The platter is the turning surface on which castings are placed for 3D scanning.

- Parts up to 450 mm across and 20 kg, set down by hand and not always in the middle.
- Datum: turning axis and the platter's underside.
- Below it is a hub of 120 mm diameter, with a centring pilot 35.96 mm across and 3 mm high and four M6 threads on a 96 mm circle, the first on the x axis.
- The fixed table top lies 5 mm under the platter. Its rear edge is 275 mm from the axis; nothing may pass that.
- An inductive sensor looks up at radius 100 mm, on the y axis, from 4 mm below. It needs a steel target within 3 mm.
- Nothing may stand above the surface.
- 50 a year, in a dusty shop.

A 520 mm disc leaves 35 mm round the largest part and stays 15 mm inside the table's rear edge. It is routed from 6061 tooling plate, which comes flat, so the faces need no further cut; it is then powder coated, with the recess, the hub's 120 mm seat and the dowel's hole masked: 0.06 mm of powder on its wall would close the recess by 0.12 mm, and the pilot has only 0.04 mm of play.

At 10 mm thick it weighs 5.7 kg. With all 200 N at the rim, 200 mm outside the hub, the moment is 40 N m. Even if only a 120 mm wide strip carried it, the stress would be 20 MPa and the sag under 0.8 mm, well within the 5 mm gap.

The underside has a 36 mm recess, 4 mm deep, so that the 3 mm pilot centres the disc but never lifts it. Four countersunk holes keep the M6 heads out of the parts' way. A blind hole, 6 mm deep and reamed 0.02 under size, holds a steel dowel as the sensor's target without breaking the upper face. The dowel is 8 mm long and stands out 2 mm, which leaves 2 mm to the sensor. The upper rim has a 1 mm chamfer.

The model, in CadQuery:

```python
"""Platter."""

import cadquery as cq

DOWEL_PRESS = 0.02
PLATTER_D = 520
PLATTER_T = 10
PLATTER_PCD = 96
PLATTER_PILOT = 36
PLATTER_RECESS = 4
HOME_R = 100
CLEAR = {3: 3.4, 4: 4.5, 5: 5.5, 6: 6.6, 8: 9, 10: 11}


def dowel_hole(at, d, depth):
    """Reamed under size, so that the dowel is tight."""
    r = (d - DOWEL_PRESS) / 2
    return (
        cq.Workplane("XZ", origin=at)
        .polyline([(0, -1), (r, -1), (r, depth), (0, depth + 0.6 * r)])
        .close()
        .revolve(360, (0, 0, 0), (0, 1, 0))
    )


result = (
    cq.Workplane("XY")
    .circle(PLATTER_D / 2)
    .extrude(PLATTER_T)
    .faces(">Z")
    .edges()
    .chamfer(1)
    .faces("<Z")
    .workplane(origin=(0, 0, 0))
    .hole(PLATTER_PILOT, PLATTER_RECESS)
    .faces(">Z")
    .workplane(origin=(0, 0, PLATTER_T))
    .polarArray(PLATTER_PCD / 2, 0, 360, 4)
    .cskHole(CLEAR[6], 13.8, 90)
    .cut(dowel_hole((0, HOME_R, 0), 6, 6))
)
```
